Design the left half of a C-shaped instrument housing. It joins the right half at x 0 in the front wall. Heights are from the base, x from the middle, y backward from the head's centre.

It is lowered over the finished frame, past a column face (x -98.5, y 70 to 72), a shutter (x -94, to y 80) and an arm (x -84, to y 92). The base has M3 threads at x -91.5, y 95 and 150. The rear panel lies on plane y 169, with screws at x -91.5, heights 25, 220 and 415. Two roof tabs join the side wall.

A tablet dock covers the front from 238 to 437 mm; its screws are at x -66, heights 274 and 348, its cable at x 0, height 270. Tablet: 4.6 N.

Ahead of y 70, leave the lowest 185 mm open. From the side, hide the column's slots above 213 mm and the head's skirt top at 263 mm. Limits: x -102, y -76, height 440. 300 yearly.

The half forms hood and column side in one piece: 1.2 mm steel DC01, laser cut, bent, and powder coated after welding. A brake can't close the whole U with its inward flanges, hence the joint in the front wall. It is butt-welded and dressed flush, and the dock hides all but about 10 mm of it.

The side wall stands at x -100 and is 438 mm high. Its lower edge runs from 201 mm near the column to 228 mm near the front. That leaves the ware space open, yet from the side hides the slots above 213 mm and the skirt's top at 263 mm.

At the foot, a 15 mm sole turns inward and takes two screws. It ends at x -85 and starts at y 83, so on the way down it passes the arm by 1 mm and the shutter by 3 mm.

A 15 mm rear flange has three 4.2 mm holes for clinch nuts, since 1.2 mm sheet is too thin for a useful M3 thread. A 12 x 14 mm notch at the joint is half of the cable's port.

The model, in build123d:

```python
"""Left housing."""

from build123d import *

DOWN = (0, 0, -1)
RIGHT = (1, 0, 0)
FRONT = (0, -1, 0)
BACK = (0, 1, 0)
BELOW = (Align.CENTER, Align.CENTER, Align.MAX)
BEHIND = (Align.CENTER, Align.MIN, Align.MIN)
CUT, SIDES = Mode.SUBTRACT, (-1, 1)
CLEARANCE = {2.5: 2.7, 3: 3.4, 4: 4.5, 5: 5.5, 6: 6.6}


def pairs(x, *others):
    return [(side * x, other) for side in SIDES for other in others]


FOOT_H = 18
BASE_T = 12
BASE_TOP = FOOT_H + BASE_T
WIDTH, HOOD_Y, COLUMN_Y, REAR_Y, HEIGHT = 200, -74, 70, 169, 438
SHEET, CORNER_R, THROAT_R = 1.2, 10, 16
HOOD_H, THROAT_H = 228, 198  # the hood's lower edge over the base, in front and at the column
FLANGE, SOLE_Y = 15, (83, 165)
NUT_X = WIDTH / 2 - 8.5
SOLE_SCREWS, REAR_NUTS = pairs(NUT_X, 95, 150), pairs(NUT_X, 25, 220, 415)
LIGHT_PORT, LIGHT_PORT_H = (24, 14, 4), 270
PANEL_HOLE = 4
CLINCH_HOLE = 4.2
STOP_Y = -10
STOP_H = 395
STOP_HOLE = 16.3
DOCK_Z = 268
DOCK_SCREWS = pairs(66, 36, 110)


def level(z, spots):
    return [(x, y, z) for x, y in spots]


def wall(y, spots, z=0):
    return [(x, y, z + h) for x, h in spots]


def facing(way, points):
    return [Plane(point, z_dir=way).location for point in points]


def drilled(way, points, d, depth):
    with Locations(*facing(way, points)):
        Cylinder(d / 2, depth, align=BELOW, mode=CUT)


def housing_plan(inset):
    with BuildSketch() as plan:
        with Locations((0, (HOOD_Y + REAR_Y) / 2)):
            Rectangle(WIDTH - 2 * inset, REAR_Y - HOOD_Y - 2 * inset)
        fillet(plan.vertices().group_by(Axis.Y)[0], CORNER_R + SHEET - inset)
        fillet(plan.vertices().group_by(Axis.Y)[-1], 2 * SHEET - inset)
    return plan.sketch


def throat():
    """The opening of the C, seen from the side."""
    with BuildSketch() as opening:
        Polygon((HOOD_Y - 1, 0), (COLUMN_Y, 0), (COLUMN_Y, THROAT_H), (HOOD_Y + CORNER_R + SHEET, HOOD_H), (HOOD_Y - 1, HOOD_H), align=None)
        fillet(opening.vertices().sort_by_distance((COLUMN_Y, THROAT_H))[0], THROAT_R)
    return opening.sketch


keep = Keep.BOTTOM

# A brake can't close the whole U: two halves are butt-welded behind the dock and dressed flush
with BuildPart() as housing:
    with BuildSketch(Plane.XZ.offset(-SOLE_Y[0])) as sole:
        RectangleRounded(WIDTH, HEIGHT, 2 * SHEET, align=(Align.CENTER, Align.MIN))
        offset(sole.sketch_local, -SHEET, mode=CUT)
        Rectangle(WIDTH, 4 * SHEET, mode=Mode.INTERSECT)
    extrude(amount=SOLE_Y[0] - SOLE_Y[1])
    with BuildSketch(Plane.XY.offset(2 * SHEET)):
        add(housing_plan(0))
        add(housing_plan(SHEET), mode=CUT)
    extrude(amount=HEIGHT - 2 * SHEET)
    Box(WIDTH - 2 * FLANGE, REAR_Y, HEIGHT, align=BEHIND, mode=CUT)
    extrude(Plane.YZ * throat(), WIDTH, both=True, mode=CUT)
    drilled(DOWN, level(0, SOLE_SCREWS), PANEL_HOLE, SHEET)
    drilled(RIGHT, [(WIDTH / 2, STOP_Y, STOP_H)], STOP_HOLE, SHEET)
    drilled(BACK, wall(REAR_Y, REAR_NUTS), CLINCH_HOLE, SHEET)
    drilled(FRONT, wall(HOOD_Y, DOCK_SCREWS, DOCK_Z - BASE_TOP), CLEARANCE[3], SHEET)
    with BuildSketch(Plane.XZ.offset(-HOOD_Y)):
        with Locations((0, LIGHT_PORT_H)):
            RectangleRounded(*LIGHT_PORT)
    extrude(amount=-SHEET, mode=CUT)
    split(bisect_by=Plane.YZ, keep=keep)

result = housing.part
```
